- Sits between a hand screw and a machined guide surface, and holds a measuring axis still.
- Datum: the guide surface, measured outward. The housing's outer face is at 50.
- An M10 thread runs in from that face to 18, and its 8.5 core hole goes on to the housing's inner face, which lies between 5 and 7.
- The pad goes in from outside, through the thread.
- The usual knob has a stud 30 long. Its hub must not meet the housing before the pad is tight, even once the pad has worn by 2 mm.
- Thrust: about 1 kN from a 45 mm knob.
- The surface, hardened steel or machined iron, must not be marked or turned upon.
- 60 a year.

A steel stud turning on a ground track would score it, so a loose plug takes the rubbing at its back and only presses at its front. Brass is softer than both surfaces and turns cleanly from bar. At 8.4 across it passes the thread's 8.5 core and is guided in the hole beyond.

Length follows from the stud. With 30 of stud and a face at 50, anything under 20 lets the hub land first. I make it 23, so 3 mm can wear away. The front face is 7.4 across inside its chamfer, so 1 kN presses with 1,000 / 43 = 23 MPa, harmless to brass. The 8.4 body has the same 0.5 chamfer at both ends, so a burred edge doesn't jam in the thread.

With like faces at both ends, the pad would as soon turn on the guide as the stud on the pad. So its back is turned down to 4 across over the last 3 mm, within the same length of 23: friction there has 4 / 7.4 = 0.54 of the lever that it has at the front, and 1,000 / 12.6 = 80 MPa is still safe for brass. A dry stud against an oily guide could grip 7.4 / 4 = 1.85 times as hard and use that up, so the thin end gets a smear of grease. It must face the stud: the pad goes in wide end first, and a look down the thread shows the thin end before the knob follows.

The model, in build123d:

```python
"""Clamp pad."""

from functools import cache
from build123d import *

PAD_D = 8.4
PAD_L = 23
PAD_TIP_D, PAD_TIP_L = 4, 3  # the thin end faces the stud, which then turns on the pad and not the pad on the guide
LEAD_IN = 0.5


def facing(at, way, across=None):
    return Location(Plane(at, x_dir=across, z_dir=way))


@cache
def cutter(kind, d, depth, pilot, pilot_depth, edge):
    """The room of one hole, from its mouth at z = 0 down."""
    wall = [(d / 2, 0), (d / 2, -depth)]
    if kind == "ream":
        wall = [(d / 2 + LEAD_IN, 0), (d / 2, -LEAD_IN), (d / 2, -depth)]
    if kind == "sink":
        wall = [(d / 2, 0)]
    if edge:  # its chamfer runs on past the mouth, which may lie in a drafted face
        wall = [(d / 2 + 2 * edge, edge), (d / 2, -edge), (d / 2, -depth)]
    if pilot_depth > depth:
        wall += [(pilot / 2, (pilot - d) / 2 if kind == "sink" else -depth), (pilot / 2, -pilot_depth)]
    with BuildPart(mode=Mode.PRIVATE) as room:
        revolve(outline([(0, edge), *wall, (0, wall[-1][1])], plane=Plane.XZ), Axis.Z)
    return room.part.solid()


def sink(holes):
    """Cuts the holes into the part that is being built."""
    if holes:
        add([facing(h.at, h.out) * cutter(h.kind, h.d, h.depth, h.pilot, h.pilot_depth, h.edge) for h in holes], mode=Mode.SUBTRACT)


def outline(points, r=0, plane=Plane.XY):
    with BuildSketch(plane) as shape:
        Polygon(*points, align=None)
        if r:
            fillet(shape.vertices(), r)
    return shape.sketch


PAD_SHOULDER = PAD_L - PAD_TIP_L
PAD_PROFILE = [(0, 0), (PAD_D / 2 - 0.5, 0), (PAD_D / 2, 0.5), (PAD_D / 2, PAD_SHOULDER - 0.5), (PAD_D / 2 - 0.5, PAD_SHOULDER),
               (PAD_TIP_D / 2, PAD_SHOULDER), (PAD_TIP_D / 2, PAD_L), (0, PAD_L)]
profile = PAD_PROFILE
holes = ()

with BuildPart() as piece:
    revolve(outline(profile, plane=Plane.XZ), Axis.Z)
    sink(holes)

result = piece.part
```
